- Holds two optical units up in their seats inside a transceiver, and earths the wall between ports and electronics.
- Datum: x from the module's stop, z up from its nose's underside; mm.
- Unit necks: 2.9 diameter, axes y ±3.125, z 5.75. Flanges end at x 4.0; cans begin at x 7.5.
- The housing seats the necks' upper halves; its flat face is at z 5.75.
- Side walls: 12.0 apart. Cover floor: z 2.2.
- Two springy, electrically conductive pads, 1.5 thick, go between this part and the floor and push it up with about 8 N each.
- A latch arm, 2.0 wide, swings up to z 4.2 on the centre line.
- Its return spring, 1.4 outside, stands at x 5.6, y 0, and passes up into the housing.
- Needed: 200,000 a year.

The part floats, so each neck gets its own share of the pads' push even if the necks differ slightly in height. Its top stops at z 5.65, 0.1 short of the housing, so it bears on the necks alone.

Nickel-plated die-cast zinc gives a stiff, conducting block, 3.0 long and 11.6 wide. It fits between flange and can, and clears the side walls by about 0.2. Two half-round saddles match the necks, with 0.85 of metal beneath them.

A tunnel 2.6 wide with its roof at z 4.6 spans the latch arm. Above it, a 1.8 bore guides the spring, with a flared entry below so the spring does not catch.

The underside at z 3.45 leaves 1.25 over the floor, which squeezes the pads by 0.25. Outer faces draft 1 degree both ways from the tunnel's roof, where the die parts.

The model, in FreeCAD:

```python
"""Optics clamp. Two saddles for the necks of the optical units; it bridges the latch arm and guides the spring.

The origin is the middle of the underside: x 5.6, y 0, z 3.45 from the module's datum.
"""

import math

import FreeCAD as App
import Part
from FreeCAD import Vector

GAP, PLAY, WALL, DRAFT, ROOT_R = 0.1, 0.2, 0.8, 1, 0.3  # castings: clearances, wall, draft and fillets
BOTTOM = 1.4
FLOOR = BOTTOM + WALL
BAY_Y = 3.125
AXIS_Z = 5.75
BAYS = (BAY_Y, -BAY_Y)  # transmit, receive
BARREL_D = 2.9
CLAMP_L = 3
CLAMP_W = 11.6
TUNNEL_W, TUNNEL_Z = 2.6, 4.6  # room for the raised latch arm
GASKET_T = 1.5
GASKET_SQUEEZE = 0.25
CLAMP_Z = FLOOR + GASKET_T - GASKET_SQUEEZE
SPRING_BORE = 1.8

tunnel_h = TUNNEL_Z - CLAMP_Z
tunnel_top = TUNNEL_W / 2 - tunnel_h * math.tan(math.radians(3 * DRAFT))


def prism(points, direction):
    return Part.Face(Part.makePolygon(points + points[:1])).extrude(direction)


def drafted_block(height):
    """Block with rounded corners that stands on the XY plane and narrows upwards."""
    inset = height * math.tan(math.radians(DRAFT))
    x, y = CLAMP_L / 2, CLAMP_W / 2
    cx, cy = x - ROOT_R, y - ROOT_R
    along = prism(
        [
            Vector(-x, -cy, 0),
            Vector(x, -cy, 0),
            Vector(x - inset, -cy, height),
            Vector(-x + inset, -cy, height),
        ],
        Vector(0, 2 * cy, 0),
    )
    across = prism(
        [
            Vector(-cx, -y, 0),
            Vector(-cx, y, 0),
            Vector(-cx, y - inset, height),
            Vector(-cx, -y + inset, height),
        ],
        Vector(2 * cx, 0, 0),
    )
    corners = []
    for px, py, angle in ((cx, cy, 0), (-cx, cy, 90), (-cx, -cy, 180), (cx, -cy, 270)):
        corner = Part.makeCone(ROOT_R, ROOT_R - inset, height, Vector(0, 0, 0), Vector(0, 0, 1), 90)
        corner.Placement = App.Placement(Vector(px, py, 0), App.Rotation(Vector(0, 0, 1), angle))
        corners.append(corner)
    return along.multiFuse([across] + corners).removeSplitter()


parting = Vector(0, 0, tunnel_h)
upper = drafted_block(AXIS_Z - GAP - TUNNEL_Z).translated(parting)
lower = drafted_block(tunnel_h).rotated(Vector(0, 0, 0), Vector(1, 0, 0), 180).translated(parting)
clamp = upper.fuse(lower).removeSplitter()

tunnel = prism(
    [
        Vector(-CLAMP_L, -TUNNEL_W / 2, 0),
        Vector(-CLAMP_L, TUNNEL_W / 2, 0),
        Vector(-CLAMP_L, tunnel_top, tunnel_h),
        Vector(-CLAMP_L, -tunnel_top, tunnel_h),
    ],
    Vector(2 * CLAMP_L, 0, 0),
)
openings = [tunnel] + [
    Part.makeCylinder(BARREL_D / 2, 2 * CLAMP_L, Vector(-CLAMP_L, y, AXIS_Z - CLAMP_Z), Vector(1, 0, 0))
    for y in BAYS
]

seat_r = SPRING_BORE / 2 + PLAY
spring_bore = Part.makeCylinder(SPRING_BORE / 2, CLAMP_L, parting)
spring_seat = Part.makeCone(seat_r, 0, seat_r / math.tan(math.radians(40 / 2)), parting)

result = clamp
for tool in openings + [spring_bore, spring_seat]:
    result = result.cut(tool)
result = result.removeSplitter()
Part.show(result)
```
